Output shaft of a micro servo: 0.88 N·m at peak, and a 44 N side pull from the arm. Heights are from its lower end, in mm.

- Top at 12.6: standard 25-tooth spline, 5.9 across and 3.3 long, with an M3 thread for the arm's screw.
- Ball bearing, 5 bore, from 4.65 to 7.15, and an O-ring of 5 bore above it. Both go on from below.
- Gear wheel from 0 to 4.65: bore 4.0 with a flat 1.5 from the axis. A stop pin in the wheel points at the flat at 3.65 and may come through slightly.
- From below, a hardened 2 mm shaft enters by 5.0. Its first 2.1 is 2.01 across, for a press fit. From 2.7 up it has a flat 0.65 from the axis, which must set its angle: it faces the same way as the wheel's flat, toward the stop pin.

Water must not pass through the shaft. 30,000 a year.

The spline is the costly shape, so the shaft starts as drawn brass rod that already has the 25 teeth. Turning leaves them on the top 3.3 and cuts the rest to a 5.0 neck and a 4.016 wheel seat. The diameters fall toward the bottom, so seal, bearing and wheel go on in turn, and the wheel stops at the shoulder.

A milled flat on the seat drives the wheel. Where it leaves 0.51 of wall round the 2 mm hole, peak torque gives 880 / (2 × 6.8 × 0.51) = 127 MPa of shear; half-hard C360 yields near 180. A recess 0.3 deep in the flat takes the end of a long stop pin.

The socket is reamed at its mouth for the press fit. Behind that it is broached to a D, which clocks the lower shaft before the press begins. The pilot hole runs on 1.6 past the D for chips. A 0.6 web between it and the M3 hole keeps water out. Both holes must be finished with flat-bottomed drills, as drawn: the point of a common 2.5 drill is 0.75 long and would break through.

The model, in build123d:

```python
"""Spline shaft."""

import math
from collections import namedtuple
from build123d import *

ROOF = 26.55
DECK = 17.8
Gear = namedtuple("Gear", "module teeth shift tip backlash", defaults=[0.015])
MIDDLE_PINION = Gear(0.3, 11, 0.55, 4.19)
MIDDLE_WHEEL = Gear(0.3, 35, -0.2, 10.9)
CompoundGear = namedtuple("CompoundGear", "pinion wheel bore seat_d collar_d collar wheel_w pinion_w nose")
GEAR_3 = CompoundGear(MIDDLE_PINION, MIDDLE_WHEEL, 2.025, 3.6, 2.7, 0.75, 0.8, 1.85, 0)
END_PLAY = 0.05  # under and over each gear; with all float taken up, wheels that overlap stay 0.15 apart or more
SPLINE_TEETH, SPLINE_D, SPLINE_ROOT, SPLINE_LAND = 25, 5.9, 5.25, 0.1  # 25T servo spline
SPLINE_TOP, SPLINE_L, SPLINE_CHAMFER, NECK_D, CENTRE_CHAMFER = 34.5, 3.3, 0.45, 5, 0.25
CENTRE_THREAD, CENTRE_THREAD_L, CENTRE_DRILL, CENTRE_DRILL_L = 3, 4.6, 2.5, 5.4  # M3 for the arm's centre screw
HUB_BORE = 4
HUB_FLAT = 1.5
HUB_PRESS = 0.016
STOP_PIN_Z = 25.55
STOP_RECESS_D, STOP_RECESS_H = 1.4, 0.3  # in the shaft's flat: room for the end of a long pin
WASHER_T = 0.2
DRIVE_D = 2
DRIVE_CHAMFER = 0.15
DRIVE_COLLAR = 0.4
SOCKET_L, SOCKET_LAND, KEY_FLAT, DRIVE_PRESS = 5, 2.1, 0.65, 0.01
SOCKET_DRILL, SOCKET_DRILL_L = 1.9, 2.7
SOCKET_PILOT, SOCKET_PILOT_L, SOCKET_PILOT_X = 1.6, 6.6, -0.175  # in the middle of the D; it runs on as room for the broach's chips
Bearing = namedtuple("Bearing", "bore outside width z")
UPPER_BEARING = Bearing(NECK_D, 9, 2.5, ROOF)  # MR95 on a k5 neck: static rating 170 N, against 134 at the rated torque and 171 at the peak
UP = (Align.CENTER, Align.CENTER, Align.MIN)


def polar(radius, degrees):
    return radius * math.cos(math.radians(degrees)), radius * math.sin(math.radians(degrees))


def level(z):
    return Plane.XY.offset(z)


def d_shape(diameter, flat, z=0):
    """A circle with a flat on +x, this far from the axis."""
    with BuildSketch(level(z)) as outline:
        Circle(diameter / 2)
        with Locations((flat, 0)):
            Rectangle(diameter, diameter, align=(Align.MIN, Align.CENTER), mode=Mode.SUBTRACT)
    return outline.sketch


def height(gear):
    return gear.collar + gear.wheel_w + gear.pinion_w + gear.nose


def spline(play=0):
    """The corners of the 25T serration."""
    step, tip, root = 360 / SPLINE_TEETH, (SPLINE_D + play) / 2, (SPLINE_ROOT + play) / 2
    land = math.degrees(SPLINE_LAND / SPLINE_D)
    corners = ((tip, -land), (tip, land), (root, step / 2 - land), (root, step / 2 + land))
    return [polar(r, a + k * step) for k in range(SPLINE_TEETH) for r, a in corners]


def spline_shaft_profile():
    """Radius and height of the turned shaft, from the wheel's seat to the top of the spline."""
    seat, neck, tip = (HUB_BORE + HUB_PRESS) / 2, NECK_D / 2, SPLINE_D / 2 + 0.05
    shoulder, top = UPPER_BEARING.z - WHEEL_Z, SPLINE_TOP - WHEEL_Z
    run = tip - neck
    return [(seat - 0.15, 0), (seat, 0.3), (seat, shoulder), (neck - 0.05, shoulder), (neck, shoulder + 0.15), (neck, top - SPLINE_L), (tip, top - SPLINE_L + run),
            (tip, top - run), (SPLINE_D / 2 - SPLINE_CHAMFER, top)]


def drill_point(d):
    return d / 2 / math.tan(math.radians(59))


GEAR_3_Z = DECK + DRIVE_COLLAR + END_PLAY
WHEEL_Z = GEAR_3_Z + height(GEAR_3) + END_PLAY + WASHER_T

top = SPLINE_TOP - WHEEL_Z
with BuildPart() as shaft:
    with BuildSketch():
        Polygon(*spline(), align=None)
    extrude(amount=top)
    with BuildSketch(Plane.XZ):
        # Below, the drive shaft's socket, reamed at its mouth; above, the M3 hole for the arm's screw
        mouth, drilled, thread, core = DRIVE_D / 2, SOCKET_DRILL / 2, CENTRE_THREAD / 2, CENTRE_DRILL / 2
        Polygon((0, SOCKET_DRILL_L + drill_point(SOCKET_DRILL)),
                (drilled, SOCKET_DRILL_L), (drilled, SOCKET_LAND + 0.1), (mouth, SOCKET_LAND + 0.1), (mouth, DRIVE_CHAMFER), (mouth + DRIVE_CHAMFER, 0),
                *spline_shaft_profile(),
                (thread + CENTRE_CHAMFER, top), (thread, top - CENTRE_CHAMFER), (thread, top - CENTRE_THREAD_L), (core, top - CENTRE_THREAD_L),
                (core, top - CENTRE_DRILL_L), (0, top - CENTRE_DRILL_L), align=None)
    revolve(axis=Axis.Z, mode=Mode.INTERSECT)

    # The socket's pilot and its broached D; the flat for the output wheel, and its recess behind the stop pin
    with Locations((SOCKET_PILOT_X, 0, 0)):
        Cylinder(SOCKET_PILOT / 2, SOCKET_PILOT_L, align=UP, mode=Mode.SUBTRACT)
    extrude(d_shape(DRIVE_D - DRIVE_PRESS, KEY_FLAT - DRIVE_PRESS / 2), SOCKET_L, mode=Mode.SUBTRACT)
    with Locations((HUB_FLAT + HUB_PRESS / 2, 0, 0)):
        Box(NECK_D, NECK_D, UPPER_BEARING.z - WHEEL_Z, align=(Align.MIN, Align.CENTER, Align.MIN), mode=Mode.SUBTRACT)
        with Locations((0, 0, STOP_PIN_Z - WHEEL_Z)):
            Cylinder(STOP_RECESS_D / 2, STOP_RECESS_H, rotation=(0, -90, 0), align=UP, mode=Mode.SUBTRACT)

result = shaft.part
```
